Above a wafer cassette in a spinning rotor, one support on each side keeps the cassette from rising. One design must serve both sides; 300 are needed a year.

Datum: rotor axis, with the cassette's top upward.
- The bearing face lies 52 mm above the axis. The support's inner edge is 51.5 mm from the centre plane on one side and 56.5 mm on the other. Nothing may come nearer to the centre plane, where the cassette's pins pass.
- The support spans 158.2 mm between a back plate and a front ring, both 316L. The ring runs from 86 to 101.6 mm in radius, and nothing may pass its rim.
- The cassette enters from the ring end with 0.85 mm of play, and may arrive 1.5 mm too high.
- At 3,000 rpm each gram pulls outward with about 8.6 N.
- Water must not collect. Acid traces, 80 °C.

Since the part's own mass is its load, it needs stiffness for little weight. An angle bent from 2 mm 316L sheet gives that, together with a flat bearing face. Its corner points inward, so the open side faces outward and water flies off.

The legs are 29 mm. On the side that stands further out, the tip then lies 101.1 mm from the axis; a 30 mm leg would pass the rim. The part weighs 138 g and is flung with 1,200 N. If its ends only rest, that is 1,200 × 158 / 8 over a 327 mm³ section, or about 70 MPa at the middle, against 170 MPa for annealed 316L.

The blank is laser cut and bent to a 2 mm inside radius, one thickness. The front edge of the bearing face is ground back by 1 mm at 30 degrees, so with the play it gathers 1.85 mm. Both legs get this edge, because a different leg bears on each side. It stops 14 mm from the corner, and the tips stay square for their welds.

CAD program (OpenSCAD, mm):

```openscad
// Guide. Both legs are dressed, so that it fits above the cassette on either side.

$fn = 96;

LENGTH = 171;
DISC_T = 6.4;
RING_Z = LENGTH - DISC_T;
SPAN = RING_Z - DISC_T;
SHEET_T = 2;
GUIDE_LEG = 29;
GUIDE_BEND_R = 2;
LEAD_IN = 1;  // the dressed edges that the cassette meets
LEAD_IN_ANGLE = 30;
LEAD_IN_Z = SPAN - LEAD_IN / tan(LEAD_IN_ANGLE);
UPPER_LEAD_IN = 14;
eps = 0.01;

// A square from the origin, with only the corner there rounded.
module bent_corner(size, r) {
    hull() {
        translate([r, r]) circle(r);
        translate([r, 0]) square([size - r, size]);
        translate([0, r]) square([size, size - r]);
    }
}

// Its outside corner stands on the origin, with the legs along +x and +y.
module angle() {
    linear_extrude(SPAN)
        difference() {
            bent_corner(GUIDE_LEG, GUIDE_BEND_R + SHEET_T);
            translate([SHEET_T, SHEET_T]) bent_corner(GUIDE_LEG, GUIDE_BEND_R);
        }
}

// The wedge that is ground off the front edge of a leg, upright and centred along its length.
module lead_in(length) {
    rise = eps / tan(LEAD_IN_ANGLE);
    linear_extrude(2 * length, center = true)
        polygon([
            [-eps, LEAD_IN_Z - rise],
            [LEAD_IN + eps, SPAN + rise],
            [-eps, SPAN + rise]
        ]);
}

difference() {
    angle();
    for (turn = [90, 0])
        rotate([90, 0, turn]) lead_in(UPPER_LEAD_IN);
}
```
